This floor carries a 59 kg robot, its underside 100 mm above the ground; x runs right and y forward from the drive axle's middle. Below it are castors at (±138, −165) and (±138, 170), M8 on 51.5 × 61.5 mm, up to 290 N each, and through it rise 165 × 44 mm wheels at x ±140, axle 82.5 mm up, travelling 13 mm down and 10 up, with 48 mm wide carrier lugs at x ±90 and motor leads at x ±58. It locates 8 mm spigots of suspension posts at (±90, ±45), and holds M5 deck posts at (±145, ±100), a battery at (±50, 138 ± 54), a driver at (±35, −4 ± 71), a circuit board at x 0 and ±80, y −192 and −92, a hose at (−67, 56), a rear buffer at (0, −210) and front cliff sensors at (±138 ± 8, 215), all 113 mm up, and covers 357 mm apart inside, screwed at y ±30 and ±160, 130 mm up; 200 a year.

Nearly everything bolts to one plane, so I fold a tray from 3 mm S235: laser, four bends, powder coat.

The wheel openings decide the shape. Each is 174 mm long and runs from x 110 to 165, which leaves the tyre 8 mm inside and 3 mm outside. A narrower slot, 56 mm long, continues inward to x 52 for the lug and the leads. Only 13.5 mm of floor is left beside each wheel, so the side flanges stand 40 mm high to carry the load past the gap. They also reach the cover screws. The end flanges are 20 mm high, enough for buffer and cliff sensors.

The corners stay open and need no welding. Holes near the bends are drilled after bending, where they cannot stretch. The four 8 mm post seats are reamed in a jig, because the posts must stand parallel for the wheels to slide. They are masked from the powder, as 0.1 mm of it on the wall would keep the spigots out; so are the 5.4 mm holes for clinch nuts and the 4.2 mm holes for the circuit board's standoffs, which are as close a fit. Exposed edges are broken by 0.3 mm.

The part in CadQuery (millimetres):

```python
"""Chassis; z = 0 is the floor's underside, 100 above the ground."""

import cadquery as cq

SKIN = 1.5
PLATE = 3
EDGE_BREAK = 0.3  # brushed onto the cut edges of the panels that a hand meets, but for small round holes
CLEAR = {3: 3.4, 4: 4.5, 5: 5.5, 6: 6.6, 8: 9}  # ISO 273 clearance holes
CLINCH = {3: (4.2, 6.3, 1.5), 4: (5.4, 7.9, 2), 5: (6.4, 8.7, 2)}  # self-clinching nut: shank, body, height
STANDOFF_D = 4.2
GROMMET_HOLE = 20
WIDTH = 360
CHASSIS_Z = 100
TRAY_W, TRAY_REAR, TRAY_FRONT, TRAY_SIDE, TRAY_END = WIDTH - 2 * SKIN, -210, 215, 40, 20
COVER_SCREW_Z, COVER_SCREW_Y = 130, (30, 160)
POST_AT = (145, 100)
CLIFF_Z = 113
CLIFF_SCREW_X = 8
DRIVER_Y = -4
DRIVER_SCREW = (35, 71)
BATTERY_Y = 138
STRAP_AT = 50
STRAP_SCREW = 54
POWER_BOARD, POWER_BOARD_Y, BOARD_INSET = (170, 110), -142, 5
DOCK_BUFFER_Z = 113
CASTOR_X, CASTOR_REAR = 138, -165  # so that a socket reaches the nuts of the stock plate
CASTOR_FRONT = 170  # as far ahead as the castor's wheel can swivel without passing the robot's front bumper, at y 240
CASTOR_HOLES = (51.5, 61.5)
GUIDE_X = 90
GUIDE_Y = 45
GUIDE_PILOT = 8
WHEEL_SLOT, LUG_SLOT = (110, 165, 174), (52, 56)  # from x, to x, length; from x, length
FITTING_Y = 56
OVERFLOW_X = -67
SIDES = (-1, 1)


def pair(x, y):
    return [(-x, y), (x, y)]


def corners(x, y):
    return pair(x, -y) + pair(x, y)


def shifted(points, x=0, y=0):
    return [(px + x, py + y) for px, py in points]


def board_holes(size):
    return corners(size[0] / 2 - BOARD_INSET, size[1] / 2 - BOARD_INSET)


def bent(plane, a, b, height, t):
    """Section of a sheet with a flange at a and at b, with inside radius t."""
    r = 2 * t
    return (
        plane.moveTo(a, height)
        .lineTo(a, r)
        .tangentArcPoint((a + r, 0), relative=False)
        .lineTo(b - r, 0)
        .tangentArcPoint((b, r), relative=False)
        .lineTo(b, height)
        .lineTo(b - t, height)
        .lineTo(b - t, r)
        .tangentArcPoint((b - r, t), relative=False)
        .lineTo(a + r, t)
        .tangentArcPoint((a + t, r), relative=False)
        .lineTo(a + t, height)
        .close()
    )


def on_outline(e):
    """Whether an edge of the bent blank runs along its outline, not across the sheet or along a bend."""
    if e.geomType() == "CIRCLE":
        return True
    z, is_long = e.Center().z, e.Length() > 2 * PLATE
    if z > 3 * PLATE:
        return is_long
    return not is_long and abs(z - PLATE / 2) > PLATE / 4


POSTS = corners(*POST_AT)
GUIDES = [(side * GUIDE_X, y) for side in SIDES for y in (-GUIDE_Y, GUIDE_Y)]
CASTORS = pair(CASTOR_X, CASTOR_REAR) + pair(CASTOR_X, CASTOR_FRONT)
CASTOR_BOLTS = [p for x, y in CASTORS for p in shifted(corners(CASTOR_HOLES[0] / 2, CASTOR_HOLES[1] / 2), x, y)]
STRAP_SCREWS = shifted(corners(STRAP_AT, STRAP_SCREW), y=BATTERY_Y)
DRIVER_SCREWS = shifted(corners(*DRIVER_SCREW), y=DRIVER_Y)
CLIFFS = pair(CASTOR_X, CLIFF_Z)
CLIFF_SCREWS = [p for at in CLIFFS for p in shifted(pair(CLIFF_SCREW_X, 0), *at)]
POWER_HOLES = board_holes(POWER_BOARD) + [(0, side * (POWER_BOARD[1] / 2 - BOARD_INSET)) for side in SIDES]
POWER_STANDOFFS = shifted(POWER_HOLES, y=POWER_BOARD_Y)
OVERFLOW_AT = (OVERFLOW_X, FITTING_Y)

x, rear, front = TRAY_W / 2, TRAY_REAR, TRAY_FRONT
sides = bent(cq.Workplane("XZ", origin=(0, front - 3 * PLATE, 0)), -x, x, TRAY_SIDE, PLATE).extrude(front - rear - 6 * PLATE)
ends = bent(cq.Workplane("YZ"), rear, front, TRAY_END, PLATE).extrude(x - 3 * PLATE, both=True)
tray = sides.union(ends).edges().filter(on_outline).chamfer(EDGE_BREAK)

# for each wheel, its carrier and its lead
openings = (
    cq.Workplane()
    .pushPoints(pair((WHEEL_SLOT[0] + WHEEL_SLOT[1]) / 2, 0))
    .rect(WHEEL_SLOT[1] - WHEEL_SLOT[0], WHEEL_SLOT[2])
    .extrude(PLATE)
    .union(
        cq.Workplane()
        .pushPoints(pair((LUG_SLOT[0] + WHEEL_SLOT[1]) / 2, 0))
        .rect(WHEEL_SLOT[1] - LUG_SLOT[0], LUG_SLOT[1])
        .extrude(PLATE)
    )
    .edges("|Z")
    .fillet(4)
)
reach_x, reach_y = WHEEL_SLOT[1] + 1, WHEEL_SLOT[2] / 2 + 1
tray = (
    tray.cut(openings)
    .edges(cq.selectors.BoxSelector((-reach_x, -reach_y, -1), (reach_x, reach_y, PLATE + 1), boundingbox=True))
    .edges("not |Z")
    .chamfer(EDGE_BREAK)
)

for d, points in (
    (CLEAR[8], CASTOR_BOLTS),
    (GUIDE_PILOT, GUIDES),
    (CLEAR[5], POSTS + STRAP_SCREWS),
    (CLINCH[4][0], DRIVER_SCREWS),
    (STANDOFF_D, POWER_STANDOFFS),
    (GROMMET_HOLE, [OVERFLOW_AT]),
):
    tray = tray.cut(cq.Workplane().pushPoints(points).circle(d / 2).extrude(PLATE))

cover_screws = [p for at in COVER_SCREW_Y for p in pair(at, COVER_SCREW_Z - CHASSIS_Z)]
tray = tray.cut(cq.Workplane("YZ").pushPoints(cover_screws).circle(CLINCH[4][0] / 2).extrude(x, both=True))
tray = tray.cut(
    cq.Workplane("XZ", origin=(0, rear, 0))
    .pushPoints([(0, DOCK_BUFFER_Z - CHASSIS_Z)])
    .circle(CLEAR[4] / 2)
    .extrude(-PLATE)
)
tray = tray.cut(
    cq.Workplane("XZ", origin=(0, front, 0))
    .pushPoints(shifted(CLIFF_SCREWS, y=-CHASSIS_Z))
    .circle(3 / 2)
    .extrude(PLATE)
)

result = tray
```
